A steel deck blocks radio, so a robot's antennas look up through plastic windows in it. Each window needs a support from below, which also holds the antenna.

Datum: window centre, underside of the 4.76 mm deck; x along the robot, y across.
- Window: 78 x 114 x 4.5 mm, bonded in, in a cut-out with 0.3 mm play all round. It must not stand above the deck.
- Antenna: body 24 x 90 mm, fixed below by two M3 screws at y = ±63. It needs a clear view upward.
- Room: a skirt 44 mm away on the inner side, the deck's rim 55 mm away on the outer.
- Pallets slide over the window.
- The support is welded to the deck before the window goes in. 300 a year.

A flat ring does both jobs: its inner edge is the ledge for the window, and its ends hold the antenna. It is laser-cut from 4.76 mm S235, so it welds to the deck like for like, and is coated with it.

The opening is 64 x 100 mm. That leaves a 7 mm bonding ledge all round the window, yet clears the antenna's body by 20 mm at the sides and 5 mm at the ends.

Resting on the ledge, the 4.5 mm window lies 0.26 mm below the deck's surface, so pallets pass over without bearing on its edge.

Across the robot the ring is 154 mm long, to carry the two M3 threads at ±63. Lengthwise it is only 85 mm: enough to overlap the cut-out by 3 mm each side, and still 1.5 mm short of the skirt. The plate's thickness holds nine turns of M3 thread, of which the screws use six.

The part in CadQuery (millimetres):

```python
"""Radio frame. Ledge under a radio window, with the antenna's threads"""

import cadquery as cq

PLATE = 4.76
PANE = (78, 114)
PANE_LEDGE = 7
ANTENNA_SCREW_Y = 63

window = (
    cq.Workplane("XY")
    .rect(PANE[0] - 2 * PANE_LEDGE, PANE[1] - 2 * PANE_LEDGE)
    .extrude(-PLATE)
    .edges("|Z")
    .fillet(4)
)

frame = (
    cq.Workplane("XY")
    .rect(PANE[0] + PANE_LEDGE, 2 * (ANTENNA_SCREW_Y + 2 * PANE_LEDGE))
    .extrude(-PLATE)
    .edges("|Z")
    .fillet(4)
    .cut(window)
    .faces(">Z")
    .workplane(origin=(0, 0, 0))
    .pushPoints([(0, -ANTENNA_SCREW_Y), (0, ANTENNA_SCREW_Y)])
    .hole(3)
)

result = frame
```
